To tension a belt, a small servo motor has to slide on top of its post. This part lies between the two. Datum: motor axis, x in the direction of tensioning.
- Motor above: 40 square, pilot 30 x 2.5, M4 screws on a 46 circle at 45°, put in from above and reaching 5 mm past its flange. The 25 mm shaft points down.
- Post below: M4 threads at (26.5, 25.5), (26.5, −14) and (−13, 25.5).
- Travel: 2 mm either way along x.
- The post has an upright lug at x 27 to 31.5, y 1 to 11, standing 7 high. An M3 tension screw comes through it at y = 6, 3 above the post's top.
- The belt transmits 46 N at peak; the motor weighs 0.8 kg.
- The motor's heat must pass into the post.
- Yearly need: 1,000.

The plate carries little, but it must hold threads and pass heat. 6 mm of 6061-T6 does both: the motor's M4 screws get 5 mm of thread, and the metal is left bare. The outline, pilot hole and slots are cut by laser; the threads are tapped afterwards.

Three slots, 4.5 wide with 4 mm between their end centres, give the 2 mm of travel either way. They run along x, so the plate can't drift sideways far while it is tensioned.

A notch 13 mm wide surrounds the 10 mm lug with 1.5 mm on each side. Its floor at x = 24.5 leaves 2.5 mm to the lug, more than the travel. From there an M3 hole runs at mid-thickness through to the pilot hole, so the screw pulls the plate straight back.

The pilot hole is 30.3 mm, a loose fit, as the belt's tension and not the pilot sets the motor's place.

CAD program (build123d, mm):

```python
"""Lift motor plate. Slides on its post"""

import functools
from math import acos, cos, dist, radians, sin, tan
from build123d import *

CLEAR = {3: 3.4, 4: 4.5, 5: 5.5, 6: 6.6, 8: 9.0}


def polar(r, angle, centre=(0, 0)):
    return (centre[0] + r * cos(radians(angle)), centre[1] + r * sin(radians(angle)))


def ring(d, count, start=0):
    return [polar(d / 2, start + 360 * k / count) for k in range(count)]


ROLL_MOTOR = dict(side=40, flange=5, length=100.5, pilot=30, spigot=2.5, circle=46, screw=4, shaft=8, reach=25)
SLOT_TRAVEL = 4
POST_CORNER = (31.5, 30.5)
POST_HOLES = [(26.5, 25.5), (26.5, -14), (-13, 25.5)]
MOUNT_T = 6
MOUNT_PLAY = 0.3
MOUNT_EDGE = -21
MOUNT_REAR = 32.5
LUG_Y = 6
LUG_NOTCH = (24.5, 13)
SMALL_MOTOR_HOLES = ring(ROLL_MOTOR["circle"], 4, 45)


def rounded(corners):
    """A polygon whose corners (x, y, radius) are rounded."""
    ends = []
    for before, corner, after in zip(corners[-1:] + corners[:-1], corners, corners[1:] + corners[:1]):
        tip, r = Vector(*corner[:2]), corner[2] if len(corner) > 2 else 0
        back, on = (Vector(*before[:2]) - tip).normalized(), (Vector(*after[:2]) - tip).normalized()
        half = acos(max(back.dot(on), -1)) / 2
        ends.append((tip + back * r / tan(half), tip + (back + on).normalized() * (r / sin(half) - r), tip + on * r / tan(half)) if r else (tip, None, tip))
    with BuildSketch() as sketch:
        with BuildLine():
            for (start, middle, end), following in zip(ends, ends[1:] + ends[:1]):
                if middle is not None:
                    ThreePointArc(start, middle, end)
                if (following[0] - end).length > 1e-6:
                    Line(end, following[0])
        make_face()
    face = sketch.face()
    return face if face.normal_at().Z > 0 else -face


def chamfered(corners):
    """A half section (radius, z, chamfer) with its chamfers cut."""
    points = []
    for before, corner, after in zip(corners[-1:] + corners[:-1], corners, corners[1:] + corners[:1]):
        cut = corner[2] if len(corner) > 2 else 0
        points += [tuple(c + (o - c) * cut / dist(corner[:2], other[:2]) for c, o in zip(corner[:2], other)) for other in (before, after)] if cut else [corner[:2]]
    return points


def half_section(corners):
    return Plane.XZ * rounded(chamfered(corners))


@functools.cache
def bored(d, depth, lead_in=0):
    """A flat-bottomed hole below z = 0."""
    mouth = [(d / 2 + lead_in, 0), (d / 2, -lead_in)] if lead_in else [(d / 2, 0)]
    with BuildPart() as hole:
        revolve(half_section([(0, 0), *mouth, (d / 2, -depth), (0, -depth)]), Axis.Z)
    return hole.part


CUT = Mode.SUBTRACT
REARWARD = Rot(0, 90, 0)
NOTCH_SIDES = (LUG_Y - LUG_NOTCH[1] / 2, LUG_Y + LUG_NOTCH[1] / 2)
MOUNT_OUTLINE = [(MOUNT_EDGE, MOUNT_EDGE, 3), (MOUNT_REAR, MOUNT_EDGE, 3), (MOUNT_REAR, NOTCH_SIDES[0], 1), *[(LUG_NOTCH[0], y, 1) for y in NOTCH_SIDES], (MOUNT_REAR, NOTCH_SIDES[1], 1),
                 (MOUNT_REAR, POST_CORNER[1], 3), (MOUNT_EDGE, POST_CORNER[1], 3)]
MOUNT_THREAD = 13  # from the notch through to the pilot

with BuildPart() as plate:
    with BuildSketch():
        add(rounded(MOUNT_OUTLINE))
        Circle((ROLL_MOTOR["pilot"] + MOUNT_PLAY) / 2, mode=CUT)
        with Locations(*SMALL_MOTOR_HOLES):
            Circle(ROLL_MOTOR["screw"] / 2, mode=CUT)
        with Locations(*POST_HOLES):
            SlotCenterToCenter(SLOT_TRAVEL, CLEAR[4], mode=CUT)
    extrude(amount=MOUNT_T)
    with Locations(Pos(LUG_NOTCH[0], LUG_Y, MOUNT_T / 2) * REARWARD):
        add(bored(3, MOUNT_THREAD), mode=CUT)

result = plate.part
```
